A plastic water tank stands on the steel deck of a sweeper and must stay there. Design what holds it down.

- The tank is 500 mm wide, 330 mm high and 165 mm long in the direction of travel, with edges rounded to 22 mm; full, 25 kg.
- Across its top runs a groove 30.4 mm wide and 9 mm deep, 30 mm ahead of the tank's middle. The filler neck is behind it.
- The deck has two M6 threads in line with the groove, 278 mm either side of the middle.
- Emergency stops reach 3 m/s². A hard kerb knock can reach 20 m/s² for an instant.
- The tank comes out for cleaning; splashes are normal.
- 200 a year.

One strap over the top, with two screws, lets the tank out quickly. It is 1.5 mm S235, 30 mm wide, laser-cut, folded four times and zinc-plated. The legs leave 0.15 mm a side, the top lies on the groove's floor, and the groove's walls keep the strap in place. The feet have 6.6 mm holes.

In an emergency stop the tank doesn't tip: 25 × 3 × 0.165 = 12 N m, against 15 N m from its own weight, as it tips over the start of its rounded edge. But it can slide: 25 × 3 = 75 N, against about 50 N of friction on wet paint, at a coefficient of 0.2. The strap doesn't clamp the tank, and with one screw a side it leans along.

The strap alone doesn't meet the kerb knock. Even with the tank's foot kept from sliding, it leaves about 68 N m to hold, 30 mm from that edge, or 1,100 N in each leg. The screw head is 22 mm from the leg, so the foot sees 24 N m and yields at 2.6 N m. It would bend and let the tank rock. Threads closer to the tank wouldn't cure it alone: with the screw head right at the bend, the foot still sees 3 N m.

So the strap must not be used by itself: without stops at the tank, neither the emergency stop nor the knock is met. The deck's designer is asked to weld on four upright steel ones, 2 to 3 mm clear of the tank:

- Two ahead, 30 mm wide, 8 mm thick and 125 mm high, 212 mm either side of the middle. They are also welded to the bulkhead's ears, which the side brushes' mounts back up.
- Two behind, 40 mm wide, 6 mm thick and 100 mm high, 131 mm either side of the middle. On the left, that is between the deck's hatch and a cable hole.

They end the sliding, stand clear of the strap, and let the tank lift out between them. In a kerb knock the front ones hold the tank 40 mm below its centre of mass, which leaves 25 × 20 × 0.04 − 15 = 5 N m for the strap: under 90 N in each leg and 2 N m at the foot, which then holds. In a knock in reverse, the rear ones hold it 65 mm below, which leaves 25 × 20 × 0.065 − 15 = 17.5 N m. But the strap is 90 mm from the rear edge, so each leg sees 97 N and the foot 2.1 N m, which it holds too.

Each front stop sees 250 × 0.125 = 31 N m and yields at 75 N m; the ears keep this off the deck, which is only 3 mm thick. Each rear one sees 250 × 0.1 = 25 N m and yields at 56 N m. The deck's sheet bends both ahead of it and behind it, and yields at 2 × 14 = 28 N m.

The model, in OpenSCAD, has only the strap, as the stops belong to the deck:

```openscad
// Tank strap. The origin is on the deck, midway between the two screws, 30 ahead of the tank's middle; x points to the tail. TANK_X is the tank's place on the sweeper, and doesn't affect the strap's shape.

$fn = 96;
eps = 0.01;

TANK_X = -642;
TANK = [165, 500, 330];
STRAP_X = -30;
STRAP_SCREWS = [for (s = [-1, 1]) [TANK_X + STRAP_X, s * (TANK[1] / 2 + 28)]];
STRAP_GROOVE = 9;
STRAP_W = 30;

t = 1.5;
y = TANK[1] / 2 + 0.9;
top = TANK[2] - STRAP_GROOVE + 0.75;
r = 2; // inside radius of the bends

function arc(centre, radius, from, to, steps = $fn / 4) =
    [for (i = [0:steps])
        let (a = from + (to - from) * i / steps)
        centre + radius * [cos(a), sin(a)]];

// The section of the bent sheet, from the middle of the top to the end of one foot
module half_strip() {
    shoulder = [y - t / 2 - r, top - t / 2 - r];
    ankle = [y + t / 2 + r, t + r];
    polygon(concat(
        [[-eps, top + t / 2]],
        arc(shoulder, r + t, 90, 0),
        arc(ankle, r, 180, 270),
        [[y + 38, t], [y + 38, 0]],
        arc(ankle, r + t, 270, 180),
        arc(shoulder, r, 0, 90),
        [[-eps, top - t / 2]]
    ));
}

module bores(points, d, z0, z1) {
    for (p = points)
        translate([p[0], p[1], z0 - eps])
            cylinder(d = d, h = z1 - z0 + 2 * eps);
}

module strap() {
    difference() {
        rotate([90, 0, 90])
            linear_extrude(height = STRAP_W, center = true)
                union() {
                    half_strip();
                    mirror([1, 0]) half_strip();
                }
        bores([for (p = STRAP_SCREWS) [0, p[1]]], 6.6, 0, t);
    }
}

strap();
```
